Two arms carry a floor wiper behind a robot, and they need a tie between them so that they swing as one. Their inner faces are 254 mm apart. Each arm is a 4 mm steel web with a 6.6 mm hole for the tie, and the two holes are in line. At mid-length a flat plate on the wiper, 44 mm wide, passes under the tie. Its top face is 6 mm below the line of the holes, and the tie must just touch it, to stop the plate from rising. When the robot backs into something, that plate pushes up with as much as 375 N. The plate also slides out rearward whenever the wiper is taken off. Disinfectant and dirty water reach everything here. Yearly need: 200.

Round bar of 12 mm answers most of this at once: its underside lies 6 mm below the holes' line, where the plate must touch, and it needs no turning to a set angle at assembly.

The upward push bends it as a beam between the arms: 375 N × 254 mm / 4 = 23.8 N m, over a section modulus of 170 mm³, gives 140 MPa. That is below the yield of 304 stainless, about 205 MPa. I choose stainless because the plate rubs on the bar each time the wiper is removed, and would wear through a coating.

The bar is sawn, faced to 254 mm and chamfered by 0.5 mm at both ends. Each end has an M6 thread 15 mm deep, so an M6 × 16 screw through the 4 mm web engages by 12 mm. The faced ends seat squarely on the webs and set the distance between them.

The part in CadQuery (millimetres):

```python
"""Cross rod."""

import cadquery as cq

POST_THREAD = 15
SHAFT_HALF = 127
ROD_D = 12
PITCH = {3: 0.5, 4: 0.7, 5: 0.8, 6: 1.0, 10: 1.5}
CONE = 0.3  # a drill's point, in diameters


def turned(*points):
    """A solid of revolution about z from its half section (r, z)."""
    return cq.Workplane("XZ").polyline(points).close().revolve(360, (0, 0, 0), (0, 1, 0))


def tapped(d, depth):
    """A blind thread down from z = 0; its core hole goes two pitches further."""
    core, end = (d - PITCH[d]) / 2, depth + 2 * PITCH[d]
    return turned((0, 0), (0, -end - 2 * CONE * core), (core, -end), (core, -depth), (d / 2, -depth), (d / 2, 0))


d = ROD_D
length = 2 * SHAFT_HALF
thread = 6
depth = POST_THREAD
edge = 0.5

hole = tapped(thread, depth)

result = (
    cq.Workplane("XY")
    .circle(d / 2)
    .extrude(length)
    .edges("%CIRCLE")
    .chamfer(edge)
    .cut(hole.translate((0, 0, length)))
    .cut(hole.rotate((0, 0, 0), (1, 0, 0), 180))
)
```
